- 1800 a year: one for each phase of three SF6 load switches, in 200 substations.
- The part carries fault current from the cable terminal to the switch blade when the blade stands on earth.
- Datum: the rotor's axis. The terminal ends in a radial copper knife, 28 mm wide and 8 thick, whose tip is 80 from the axis.
- The earthed blade lies 60° round from the knife. It is 30 wide and reaches a radius of 99. Its sprung fork grips 8 mm copper, has its own lead-ins, and arrives from the side away from the knife.
- Coming back to open, the blade stops 42° away from its earthed place. At least 27 mm of gas must then separate the two.
- A cast resin shell with a bore of radius 115 surrounds the part. A resin rib, 16 wide, can hold it from radius 108 outward.
- Load: 25 kA for 1 s.

The blade earths 60° away from the terminal, so the terminal needs a copper path round to it. A flat arc does this. It is laser-cut from 8 mm copper, the thickness that the fork grips, then its edges are broken. It stays bare copper; the blade that slides on it is silver plated.

- **Inner radius, 81.2 mm:** the arc's inner corner meets the corner of the knife's tip. The two are brazed over the full 31 x 8 mm face.
- **Outer radius, 112 mm:** the back edge lies 4 mm deep in the resin rib. The blade, at 99 mm, overlaps the horn by 18 mm.
- **Section:** 30.8 x 8 = 246 mm². At 25 kA that is 102 A/mm², which warms copper by about 102² x 0.00002 / 0.00345 = 60 K in 1 s.
- **Free end:** it is cut parallel to the earthed blade, 14 mm past its middle. With the switch open, the gap is 81.2 x sin 32° - 15 = 28 mm. A longer horn would soon break the 27 mm limit.

The model, in OpenSCAD:

```openscad
// Earthing horn. Carries the cable terminal on to the earthed blade: 245 mm2.

$fn = 360;

SHELL_R = 115;
KNIFE_R = 80;
KNIFE_W = 28;
KNIFE_T = 8;
STEP_ANGLE = 60;

inside = norm([KNIFE_R, KNIFE_W / 2]);
outside = SHELL_R - 3;
t = KNIFE_T;
start = KNIFE_W / 2;

linear_extrude(height = t, center = true)
    difference() {
        circle(r = outside);
        circle(r = inside);

        // End face parallel to the Y axis
        translate([-start, -SHELL_R])
            square(2 * SHELL_R);

        // End face turned by the step angle
        rotate(STEP_ANGLE)
            translate([-start - 2 * SHELL_R, -SHELL_R])
                square(2 * SHELL_R);
    }
```
